This is the upper of a dancing toy's left boot. The datum is the floor under the middle of the sole. The sole offers a recess of 43.4 by 69.4 mm at 6.6 mm height, and two screw towers, 9 mm high, on the centre line: 15 mm ahead and 24 mm behind, for 2.3 mm screws from below. A separate toe cap fills the front, up to 16.5 mm high and back to 18.5 mm ahead of the datum.

The ankle is 24 mm up, 3 mm behind and 2.7 mm inboard; on it the leg leans 3° inboard to 8° outboard. Just above, the upright leg is 8 mm thick and stays between 9.4 mm inboard and 1.7 mm outboard. The boot is pushed up over the ankle's bracket, 12 mm long and 10 mm wide. The toy's belly hangs lower inboard. A child may pull with 90 N. Yearly: 200,000.

It is a shell that covers the ankle and has to clear a moving leg. I mould it in white ABS with a wall of about 1.4 mm, as a dome 30 mm high with a collar round the leg. The collar's rim slants by 17°, lower inboard, where the belly comes down.

The slot in the collar is 13.6 mm across the boot. That leaves over 1 mm either side of the leg for its tilt. It widens to 12.4 mm fore and aft where the bracket has to pass.

Inside, two fins stand 0.35 mm off the bracket's ends and locate the boot on it fore and aft.

Two 4.6 mm bosses come down to the sole's towers, with 1.8 mm pilot holes 11 mm deep. Their roots are rounded by 0.6 mm. Both screws are driven from below, out of sight. The toe is cut away for the cap, which brings the second colour without paint.

CAD program (CadQuery, mm):

```python
"""Left boot."""

from math import copysign, cos, radians, sin, tan
import cadquery as cq

FAR = 120
TRIM_WALL = 1.5
ROOT_R = 0.6
DRAFT = 1
LEAST_DRAFT = 0.6
LEAD_IN = 0.3
PILOT_D = 1.8
BOSS_D = 4.6
HIP_Z = 47
PIVOT_D = 3
ANKLE = cq.Vector(22, 0, -23)  # from the hip
ANKLE_PIN_L = 12
BOOT = cq.Vector(24.7, -3, -HIP_Z)  # middle of the sole, from the hip
SOLE_LEDGE_Z = 6.6
SOLE_TOWER_Z = 9
SOLE_WIDEST_Y = -8
BOOT_ROWS = [(SOLE_LEDGE_Z, -21.5, 21.5, -34.5, 34.5), (11.5, -20.8, 20.9, -33.4, 33.9), (16, -19.4, 19.7, -31, 32.6), (20.5, -17.2, 17.9, -26.4, 30.3),
             (24, -14.8, 15.5, -20.6, 27.2), (26.8, -12.2, 12.6, -14, 23), (28.8, -9.6, 9.2, -7.6, 18), (30, -6.5, 4, -1.5, 12)]  # z, inner x, outer x, toe y, heel y
STUMP_X, STUMP_Z, STUMP_SLANT = -3, 34.2, 17
LEG_SLOT = [(-10.8, -4.7), (-7.7, -6.2), (2.8, -6.2), (2.8, 6.2), (-7.7, 6.2), (-10.8, 4.7)]  # x, y; it passes the ankle bracket
TOE_CAP_Z = 16.5
TOE_CAP_Y = -18.5
BOOT_SCREW_YS = (-15, 24)
SIDES = (1, -1)  # behind the ankle, ahead of it


def level(x, y, z):
    """A horizontal plane through a point."""
    return cq.Plane((x, y, z), (1, 0, 0), (0, 0, 1))


def bore(at, d, length, draft=LEAST_DRAFT):
    """A hole with a lead-in at its mouth; it is d across half way down."""
    more = length / 2 * tan(radians(draft))
    points = [(0, 0), (d / 2 + more + LEAD_IN, 0), (d / 2 + more, LEAD_IN), (d / 2 - more, length), (0, length)]
    return cq.Workplane("XZ", origin=at).polyline(points).close().revolve(360, (0, 0, 0), (0, 1, 0))


def oval(plane, u0, u1, v0, v1, fullness=2.0, widest=None):
    """A closed curve between those limits; fullness 2 is an ellipse, 3 is nearly a rounded box."""
    u, v = (u0 + u1) / 2, (v0 + v1) / 2 if widest is None else widest
    power = lambda t: copysign(abs(t) ** (2 / fullness), t)
    turns = [radians(a) for a in range(90, 450, 1)]
    fine = [cq.Vector(u + (u1 - u) * power(cos(t)), v + (v1 - v if sin(t) > 0 else v - v0) * power(sin(t)), 0) for t in turns]
    run = [0]
    for a, b in zip(fine, fine[1:] + fine[:1]):
        run.append(run[-1] + (b - a).Length)
    steps = [run[-1] * k / 20 for k in range(20)]
    spots = [(sum(r <= s for r in run) - 1, s) for s in steps]
    points = [fine[i] + (fine[(i + 1) % len(fine)] - fine[i]) * ((s - run[i]) / (run[i + 1] - run[i])) for i, s in spots]
    points = [plane.toWorldCoords(p) for p in points]
    slopes = [((points[k - 19] - points[k - 1]) * 8 - points[k - 18] + points[k - 2]) * (1 / 12) for k in range(20)]
    edge = cq.Edge.makeSpline(points, tangents=slopes, periodic=True, parameters=list(range(21)), scale=False)
    return cq.Wire.assembleEdges([edge])


def dome(inset=0.0):
    rows = [(z - inset * max(0, k - 3) / 4, x0 + inset, x1 - inset, y0 + inset * (1 + k / 10), y1 - inset) for k, (z, x0, x1, y0, y1) in enumerate(BOOT_ROWS)]
    return cq.Solid.makeLoft([oval(level(0, 0, z), x0, x1, y0, y1, 2.5 - k / 20, SOLE_WIDEST_Y + k * 1.8) for k, (z, x0, x1, y0, y1) in enumerate(rows)])


def boot_collar(inset=0.0):
    """The slanted stump round the leg."""
    y = -BOOT.y
    c, s = cos(radians(STUMP_SLANT)), sin(radians(STUMP_SLANT))
    top = lambda down: cq.Plane((STUMP_X, y, STUMP_Z - down), (c, 0, s), (-s, 0, c))
    outside = [(level(-2.2, y, 21), 12.2, 13.4), (top(1.3), 9.9, 11), (top(0.4), 9.5, 10.5), (top(0), 8.7, 9.6)]
    rows = [(level(-2.2, y, 20), 12.3, 13.5), (top(inset), 9.9, 11)] if inset else outside
    return cq.Solid.makeLoft([oval(plane, inset - a, a - inset, inset - b, b - inset, 2.6) for plane, a, b in rows], True)


def toe_zone():
    """Seen from the side: the band that the toe cap fills."""
    knee = TOE_CAP_Z - 7
    return (
        cq.Workplane("YZ")
        .workplane(offset=-FAR)
        .moveTo(-50, 0)
        .lineTo(TOE_CAP_Y + knee * 0.15, 0)
        .lineTo(TOE_CAP_Y, knee)
        .radiusArc((TOE_CAP_Y - 7, TOE_CAP_Z), -8)
        .lineTo(-50, TOE_CAP_Z)
        .close()
        .extrude(2 * FAR)
    )


def ankle_fin(side):
    """A fin that widens upwards by the draft."""
    near, far, height = ANKLE_PIN_L / 2 + 0.35, 12.6, 14
    more = 2 * height * tan(radians(LEAST_DRAFT))
    at = (ANKLE.x - BOOT.x, -BOOT.y + side * (near + far) / 2, ANKLE.z - BOOT.z - PIVOT_D / 2)
    return (
        cq.Workplane("XY", origin=at)
        .rect(1.2, far - near)
        .workplane(offset=height)
        .rect(1.2 + more, far - near + more)
        .loft(ruled=True)
        .val()
    )


def is_collar_root(edge):
    return 23 < edge.Center().z < 30.3


def is_boss_root(edge):
    c = edge.Center()
    return c.z > 21.5 and abs(c.x) < 2.8 and any(abs(c.y - y) < 2.8 for y in BOOT_SCREW_YS)


def make_left_boot():
    boot = cq.Workplane(obj=dome()).union(cq.Workplane(obj=boot_collar()))
    boot = boot.edges().filter(is_collar_root).fillet(ROOT_R)
    throat = cq.Workplane(obj=boot_collar(TRIM_WALL)).faces(">Z").edges().fillet(ROOT_R)
    boot = boot.cut(cq.Workplane().add([dome(TRIM_WALL - 0.1), throat.val()]))
    boot = boot.cut(toe_zone())

    # Fins that locate it on the ankle bracket, and screw bosses
    core = dome(0.6)
    fins = [ankle_fin(s) for s in SIDES]
    boot = boot.union(cq.Workplane().add([fin.intersect(wall) for wall in (core, boot_collar(0.7)) for fin in fins]))
    boot = boot.cut(cq.Workplane("XY", origin=(0, -BOOT.y, 28)).polyline(LEG_SLOT).close().extrude(14))

    top_r = BOSS_D / 2 + 22 * tan(radians(DRAFT))
    bosses = [cq.Solid.makeCone(BOSS_D / 2, top_r, 22, cq.Vector(0, y, SOLE_TOWER_Z), cq.Vector(0, 0, 1)) for y in BOOT_SCREW_YS]
    boot = boot.union(cq.Workplane().add([boss.intersect(core) for boss in bosses]))
    boot = boot.edges().filter(is_boss_root).fillet(ROOT_R)
    for y in BOOT_SCREW_YS:
        boot = boot.cut(bore((0, y, SOLE_TOWER_Z), PILOT_D, 11))
    return boot


result = make_left_boot()
```
